Two vacuum chambers hang side by side under a robot's gripper stem. We need the piece that joins them.

Everything is measured from the stem's axis. The stem ends flat, 35 mm in diameter, with four M5 threads on a 23 mm circle, on the x and y axes. The chambers are 120 mm wide, with middles at x = ±86 mm and flat tops. Each has four M5 threads, at x = ±51 and ±121, y = ±40, 9 mm deep. Air fittings stand on the chambers from y = ±62 mm outward. Stay within y = ±60 and x = ±146.

An M12 x 1 barrel sensor looks down between the chambers at x = 0, y = 38.

The load is a 20 kg carton, 200 N, which may hang on one chamber alone. The robot carries every gram at full reach. Hands touch it. Our deburring drum takes 300 mm. 300 a year.

Stem and chambers both offer flat faces, so a flat plate joins them with the fewest parts. With 200 N on one chamber, the lever from the stem's edge is 86 - 17.5 = 68.5 mm, which makes 13.7 N m. Even if only 35 mm of the plate's width carried it into the stem, that is 37 MPa at 8 mm thickness, far below what 6061-T6 bears; the 8 mm also gives the sensor eight turns of thread.

The plate measures 262 x 110 mm. Its length takes in the outer screws with 10 mm to spare. Its width stops 7 mm short of the air fittings, so they can be changed with the plate in place.

Over each chamber I cut a 60 x 54 mm window with 10 mm corners. The chamber stiffens the plate there, and about 0.14 kg comes off the end of the arm.

The outline is laser cut; the twelve 5.5 mm holes and the M12 x 1 thread are made in a jig. At 262 mm it fits the drum for deburring.

The model, in FreeCAD:

```python
"""Gripper plate."""

import math
import FreeCAD as App
import Part
from FreeCAD import Vector

CLEAR = {3: 3.4, 4: 4.5, 5: 5.5, 6: 6.6, 8: 9, 10: 11, 12: 13.5, 16: 17.5}
STEM_PCD = 23
GRIP_PLATE_L, GRIP_PLATE_W, GRIP_PLATE_T = 262, 110, 8
BODY_PITCH = 172
BODY_RIB_X = 35
CARTON_SENSOR_Y = 38


def polar(radius, angle):
    return radius * math.cos(math.radians(angle)), radius * math.sin(math.radians(angle))


def grid(dx, dy, x=0, y=0):
    return [(x + i * dx / 2, y + k * dy / 2) for i in (-1, 1) for k in (-1, 1)]


def bolt_circle(pcd, count, start=0):
    return [polar(pcd / 2, start + 360 * i / count) for i in range(count)]


def rounded_box(length, width, height, radius, x=0, z=0):
    box = Part.makeBox(length, width, height, Vector(x - length / 2, -width / 2, z))
    upright = [e for e in box.Edges if e.BoundBox.ZLength > height / 2]
    return box.makeFillet(radius, upright)


def drill(part, *patterns):
    """Cuts hole patterns into the part."""
    holes = [Part.makeCylinder(d / 2, GRIP_PLATE_T + 2, Vector(x, y, -1))
             for points, d in patterns for x, y in points]
    return part.cut(holes)


BODY_SCREWS = grid(2 * BODY_RIB_X, GRIP_PLATE_W - 30)
CARTON_SENSOR_PLACE = (0, CARTON_SENSOR_Y)
GRIP_PLATE_HOLES = [(bolt_circle(STEM_PCD, 4)
                     + [(x + side * BODY_PITCH / 2, y) for side in (-1, 1) for x, y in BODY_SCREWS], CLEAR[5]),
                    ([CARTON_SENSOR_PLACE], 12)]

plate = rounded_box(GRIP_PLATE_L, GRIP_PLATE_W, GRIP_PLATE_T, 8)
for x in (-BODY_PITCH / 2, BODY_PITCH / 2):
    plate = plate.cut(rounded_box(2 * BODY_RIB_X - 10, GRIP_PLATE_W - 56, GRIP_PLATE_T + 2, 10, x, -1))
plate = drill(plate, *GRIP_PLATE_HOLES)

result = plate
Part.show(result)
```
